Design the sliding lower half of a table leg; 1200 are needed a year. Measure from its lower end.

It runs in a square stainless tube with a 92.08 mm mouth. M20 bolts through that tube's wall hold it: at 28 and 108 mm above the outer tube's end on the front, or at 68 and 148 on the back, with your tube turned half round. The outer tube's end must be able to stand 205, 165, 125, 85, 45 or 5 mm above yours, with two bolts in every time. At the last setting there is 335 mm of headroom.

A threaded plate, 25.4 thick, fills the lower end and carries the wheel. A threaded strip lies behind the front wall. The wheel brings 10 kN and 360 Nm in any direction. It must slide freely in spite of damp and grinding dust.

An 88.9 mm square stock tube leaves 3.2 mm of play in the 92.08 mouth, enough for dust and weld distortion. In 304 the sliding faces stay free without paint.

The six settings call for holes at 73 to 313 mm by 40. For example, 205 + 28 = 233 and 205 + 108 = 313 at the longest, 5 + 68 = 73 and 5 + 148 = 153 at the shortest. Seven holes of 21 mm cover them all, and are drilled through both walls. Another 20 mm above the last one gives a length of 333, 2 mm inside the headroom.

The wall is 6.35 mm. Through a pair of holes the section modulus is about 43,700 mm³, so the wheel's moment gives 8 MPa and the direct load another 6. The tube's body is lightly loaded; the clamped front wall sees more. It is sawn, drilled and passivated.

CAD program (CadQuery, mm):

```python
"""Inner tube."""

import cadquery as cq

INNER = 88.9  # stock tube 3 1/2 x 1/4 in
INNER_WALL = 6.35
TUBE_R = 4
STEP, HOLES, FIRST_HOLE = 40, 7, 73  # height holes, from the inner tube's lower end
STEP_ZS = [FIRST_HOLE + i * STEP for i in range(HOLES)]
END_LAND = 20  # from the last hole to the end of inner tube and nut strip
INNER_L = STEP_ZS[-1] + END_LAND
BOLT_HOLE = 21
side = INNER
wall = INNER_WALL
length = INNER_L

bore = cq.Workplane("XY").rect(side - 2 * wall, side - 2 * wall).extrude(length)
bolt_holes = (
    cq.Workplane("XZ")
    .pushPoints([(0, z) for z in STEP_ZS])
    .circle(BOLT_HOLE / 2)
    .extrude(side, both=True)
)

tube = (
    cq.Workplane("XY")
    .rect(side, side)
    .extrude(length)
    .edges("|Z")
    .fillet(TUBE_R)
    .cut(bore)
    .cut(bolt_holes)
)

result = tube
```
